Frame of a three-finger gripper: it guides the slider that closes the fingers. 20 a year, used indoors.

Datum: slider axis, rear face x = 0, forward -x.
- Slider: 13.6 mm shaft; its head comes back to x = -16.8. The pull rod's fork lands on the rear face.
- Fingers: three planes 120° apart, one upward. Each has a 6 mm link eye at x -36, radius 45.5, on a 9 × 17 mm shoulder bolt with adjustable drag.
- Stop the links at 56° and 16° outward, 2.4 N m. Their stop faces then lie, from the pivot (rearward, outward), along (8.4, -1.2)–(12, 1.2) and (8.4, -3)–(10.4, -5).
- Hand piece, behind x = 0: two 60 mm seats falling outward at 30° from y ±12.7, z -13.1, their front edges rounded 2.2 mm. Threads at x 14, y ±19.1; bolt heads 9 mm above the seats. Free trough between, to z -23.9.
- The rod's bolt, head 15.5 mm, enters sideways at x 25.
- 46 N sideways at x -130.

The sideways push at the tips is the hard case: 46 N × 130 mm = 6 N m where the hub meets its mounting.

The piece is printed in PLA, standing on the ends of its rails, with supports under the hub's rear face. The guide and all three friction forks then print upright and free of supports. The price is that the two rails bend across their layers. So they are 15 × 9 mm, blended into the hub with 2 mm radii, and tied by a channel that lies in the trough and runs on through the hub. I estimate 17 MPa there against 25, still to be tested.

The hub is 14 mm thick, which keeps it 2.8 mm clear of the slider's head, and is bored to 14 mm. Each fork is 18 mm wide with a 6.3 mm slot. As the shank is only 17 mm long, the nut squeezes the cheeks and sets the drag. A 5 mm wide tooth in the slot stops the link both ways without touching the cheeks. A 17 mm notch across the rails lets the rod's bolt in.

The model, in build123d:

```python
"""Claw base. Origin on the slider's axis, in the rear face."""

import math
from build123d import *

SLIDER_HEIGHT = 59
ARM_PIVOT = (-36, 45.5)  # from that face and the slider's axis
FINGERS = {"top": 0, "near": 120, "far": 240}
PIVOT_HOLE = 9.3
LEAD_IN = 0.5
EYE_R, TONGUE = 10, 6
DRAG_FORK, DRAG_GAP = 18, 0.3  # wider than the bolt's shank is long: the nut bends the cheeks onto the tongue
TOOTH_WIDTH = 5  # a stop in a drag fork stands clear of both cheeks
HUB_THICK, HUB_WAIST_R, GUIDE_D = 14, 46, 14
GUIDE_BREAK = 0.3  # of the guide's rear mouth, round which the rod's fork lands
ARM_NOSE_R, ARM_ROOT_R, ARM_BACK_R, ARM_THROAT_R, ARM_EDGE = 9, 33, 12, 12, 1
ARM_SLOT_FLOOR = [(16, -14), (16, 3), (7, 14)]  # from the pivot: the slot is deepest on the arm's underside
TOOTH_TOP, TOOTH_UNDER = [(8.4, -1.2), (12, 1.2)], [(8.4, -3), (10.4, -5)]
ARM_TOOTH = [TOOTH_TOP[0], *TOOTH_UNDER, (12, -6.6), (16.8, -9), (16.8, 4.4), TOOTH_TOP[1]]
RAIL_LENGTH, RAIL_WIDTH, RAIL_EDGE = 60, 15, 2
RAIL_R, RAIL_TOP, RAIL_SEAT = 25, 4, -5  # along a lower claw arm, and across it
RAIL_FIRST_HOLE, RAIL_PITCH, RAIL_HOLES = 14, 15, 3
RAIL_BLEND = 2  # of each rail into the hub
KEEL_SIDE, KEEL_FLOOR = (17.1, -8), (17.1, -17.2, 4)
KEEL = [(13.4, -15, 2), (13.4, -2.7, 1), (18, 0), (20, 0), (20, RAIL_SEAT), (KEEL_SIDE[0], RAIL_SEAT), KEEL_FLOOR]
KEEL_FULL, KEEL_END = 34, 54  # it tapers away between these
RAIL_NOTCH_X, RAIL_NOTCH_D = 25, 17  # lets the head of the rod's bolt past


def rounded(plane, corners):
    """A face through corners (u, v); a third number is that corner's radius."""
    with BuildSketch(plane) as face:
        Polygon(*[c[:2] for c in corners], align=None)
        for u, v, radius in (c for c in corners if len(c) > 2):
            fillet(face.vertices().sort_by_distance((u, v, 0))[0], radius)
    return face.sketch


def both_sides(half, across):
    """Corners of a symmetric outline from those of one half; across is the coordinate that changes sign."""
    return half + [tuple(-n if k == across else n for k, n in enumerate(c)) for c in reversed(half)]


def star(width, reach, root_r):
    """End view of three forks that run into each other with root_r."""
    side, corners = width / 2, []
    for turn in FINGERS.values():
        c, s = math.cos(math.radians(turn)), math.sin(math.radians(turn))
        for y, z, *radius in ((side, reach), (-side, reach), (-side, side / math.sqrt(3), root_r)):
            corners.append((y * c - z * s, y * s + z * c, *radius))
    return rounded(Plane.YZ, corners)


def third(reach):
    """End view of the 120 degrees that belong to the top finger."""
    return rounded(Plane.YZ, [(0, 0), (reach * math.sqrt(3), reach), (-reach * math.sqrt(3), reach)])


def flank_edges(part, width):
    """The edges that a part's side outline leaves on its flanks, which are width apart or more."""
    edges = [e for face in part.faces() if abs(face.normal_at().Y) < 1e-3 for e in face.edges()]
    return [e for e in edges if min(abs((e @ t).Y) for t in (0, 0.5, 1)) > width / 2 - 0.01]


def cheek_edges(part, slot):
    """The edges round the noses of a fork's cheeks, beside a slot of that width."""
    cheeks = [face for face in part.faces().filter_by(Axis.Y) if abs(abs(face.center().Y) - slot / 2) < 1e-3 and face.normal_at().Y * face.center().Y < 0]
    return [e for face in cheeks for e in face.outer_wire().edges().filter_by(GeomType.CIRCLE)]


def pivot_hole(width, diameter=PIVOT_HOLE, mouths=(LEAD_IN, LEAD_IN)):
    """A hole along y, with a lead-in at each mouth."""
    r, side = diameter / 2, width / 2
    near, far = ([(0, side + 0.2), (r + mouth + 0.2, side + 0.2), (r, side - mouth)] for mouth in mouths)
    return Solid.revolve(rounded(Plane.XY, far + [(u, -v) for u, v in reversed(near)]).face(), 360, Axis.Y)


def seat_point(r, t):
    """(y, z) on the hand piece of a point r along a lower claw arm and t across it."""
    a = math.radians(FINGERS["near"])
    return r * math.sin(a) - t * math.cos(a), SLIDER_HEIGHT + r * math.cos(a) + t * math.sin(a)


def keel_section(half):
    """In the rear face of the claw base, a symmetric face through corners (r, t) along a lower claw arm and across it."""
    return rounded(Plane.YZ, both_sides([(seat_point(r, t)[0], seat_point(r, t)[1] - SLIDER_HEIGHT, *radius) for r, t, *radius in half], 0))


def rail_faces(x):
    """On the claw base, the line of holes of the near and the far rail, with z out of the rail's top."""
    y, z = seat_point(RAIL_R, RAIL_TOP)
    return [Pos(x, side * y, z - SLIDER_HEIGHT) * Rot(side * (90 - FINGERS["near"]), 0, 0) for side in (-1, 1)]


x, r = ARM_PIVOT
top, under = r + ARM_NOSE_R, r - ARM_NOSE_R
with BuildPart() as arm:
    # one hooked and forked arm with its third of the hub
    with BuildSketch(Plane.XZ) as hook:
        with BuildLine():
            Polyline((x, top), (ARM_ROOT_R - top, top), (0, ARM_ROOT_R), (0, 0), (-HUB_THICK, 0), (-HUB_THICK, under), (x, under))
            ThreePointArc((x, under), (x - ARM_NOSE_R, r), (x, top))
        make_face()
        for corner, radius in (((ARM_ROOT_R - top, top), ARM_BACK_R), ((-HUB_THICK, under), ARM_THROAT_R), ((0, ARM_ROOT_R), 2 * ARM_EDGE)):
            fillet(hook.vertices().sort_by_distance(corner)[0], radius)
    extrude(amount=top, both=True)
    extrude(star(DRAG_FORK, top + 1, HUB_WAIST_R), amount=top, both=True, mode=Mode.INTERSECT)
    extrude(third(2 * top), amount=top, both=True, mode=Mode.INTERSECT)
    fillet(flank_edges(arm.part, DRAG_FORK), ARM_EDGE)
    # the fork, and in it the tooth that stops the outer link
    pivot = Plane.XZ.shift_origin((x, 0, r))
    slot = [(-2 * EYE_R, ARM_SLOT_FLOOR[0][1]), *ARM_SLOT_FLOOR, (-2 * EYE_R, ARM_SLOT_FLOOR[-1][1])]
    extrude(rounded(pivot, slot), amount=(TONGUE + DRAG_GAP) / 2, both=True, mode=Mode.SUBTRACT)
    chamfer(cheek_edges(arm.part, TONGUE + DRAG_GAP), LEAD_IN)
    extrude(rounded(pivot, ARM_TOOTH), amount=TOOTH_WIDTH / 2, both=True)
    add(Pos(x, 0, r) * pivot_hole(DRAG_FORK), mode=Mode.SUBTRACT)
with BuildPart() as rail:
    # the near rail, blended into a foot that sinks in the hub; its outer side stays flush
    Box(RAIL_LENGTH, RAIL_WIDTH, RAIL_TOP - RAIL_SEAT, align=(Align.MIN, Align.CENTER, Align.MAX))
    fillet(rail.edges().filter_by_position(Axis.X, 1, RAIL_LENGTH), RAIL_EDGE)
    extrude(offset(rail.faces().sort_by(Axis.X)[0], RAIL_BLEND + 0.2, mode=Mode.PRIVATE), amount=RAIL_EDGE, dir=(-1, 0, 0))
    fillet(rail.faces().filter_by(Axis.X).sort_by(Axis.X)[1].inner_wires()[0].edges(), RAIL_BLEND)
    split(bisect_by=Plane.XZ.offset(RAIL_WIDTH / 2), keep=Keep.BOTTOM)
with BuildPart() as keel:
    extrude(keel_section([KEEL_SIDE, KEEL_FLOOR]), amount=HUB_THICK, dir=(-1, 0, 0))
    fillet(keel.edges().group_by(Axis.X)[0], ARM_EDGE)
    extrude(keel_section(KEEL), amount=KEEL_END, dir=(1, 0, 0))
    low, high = keel.part.bounding_box().min.Z, keel.part.bounding_box().max.Z
    extrude(rounded(Plane.XZ, [(KEEL_FULL, low), (KEEL_END + 1, low), (KEEL_END + 1, high - 1)]), amount=top, both=True, mode=Mode.SUBTRACT)
with BuildPart() as base:
    add([Rot(turn, 0, 0) * arm.part for turn in FINGERS.values()])
    near = rail_faces(0)[0] * rail.part
    add([near, near.mirror(Plane.XZ), keel.part])
    with Locations(*[face for k in range(RAIL_HOLES) for face in rail_faces(RAIL_FIRST_HOLE + k * RAIL_PITCH)]):
        Hole(PIVOT_HOLE / 2, RAIL_TOP - RAIL_SEAT + 1)
    with Locations((RAIL_NOTCH_X, 0, 0)):
        Cylinder(RAIL_NOTCH_D / 2, 2 * top, rotation=(90, 0, 0), mode=Mode.SUBTRACT)
    add(Pos(-HUB_THICK / 2, 0, 0) * Rot(0, 0, 90) * pivot_hole(HUB_THICK, GUIDE_D, (GUIDE_BREAK, LEAD_IN)), mode=Mode.SUBTRACT)

result = base.part
```
